Cartons enter a guarded machine on a roller conveyor, through a tunnel. From below, an arm could reach up between the rollers and into the tunnel; this part prevents that.
- The conveyor's side plates are 500 mm apart, inside to inside.
- The tunnel is 575 mm long, and all of it must be closed.
- The rollers are 50 mm across at 75 mm pitch, so the gaps between them are 25 mm. The part lies 36 mm below them and must never touch them, even when someone pushes up with 200 N.
- Dust and card scraps fall on it, and it is wiped clean.
- Twenty a year.

A 25 mm gap lets a hand through, so the closure has to be solid over the tunnel's whole length. A flat rectangle of stainless 304, 575 x 500 mm, fills the space between the side plates, to which it is welded.

Thickness is settled by the push from below. Taken as a 2 mm strip resting on the two sides only, the sheet bows by 200 x 500³ / (48 x 200 000 x 383) = 7 mm. A push at a free end may bow it three times as far, still short of the rollers at 36 mm. It needs no folds or ribs, and a flat face is easy to wipe. Laser cutting gives the 500 mm width closely enough for short welds without filling gaps. The sheet weighs about 4.5 kg.

The model, in CadQuery:

```python
"""Infeed floor."""

import cadquery as cq

JAMB_W = 40
JAMB_X = 1215
DOOR_X = JAMB_X + JAMB_W / 2
CONVEYOR_END = -385
CONVEYOR_L = 1425
CONVEYOR_HALF = 250
HOOD_T = 2
TUNNEL_WIDTH = CONVEYOR_L - CONVEYOR_END - DOOR_X

result = cq.Workplane("XY", origin=(-TUNNEL_WIDTH, 0, 0)).box(
    TUNNEL_WIDTH, 2 * CONVEYOR_HALF, HOOD_T, centered=(False, True, False)
)
```
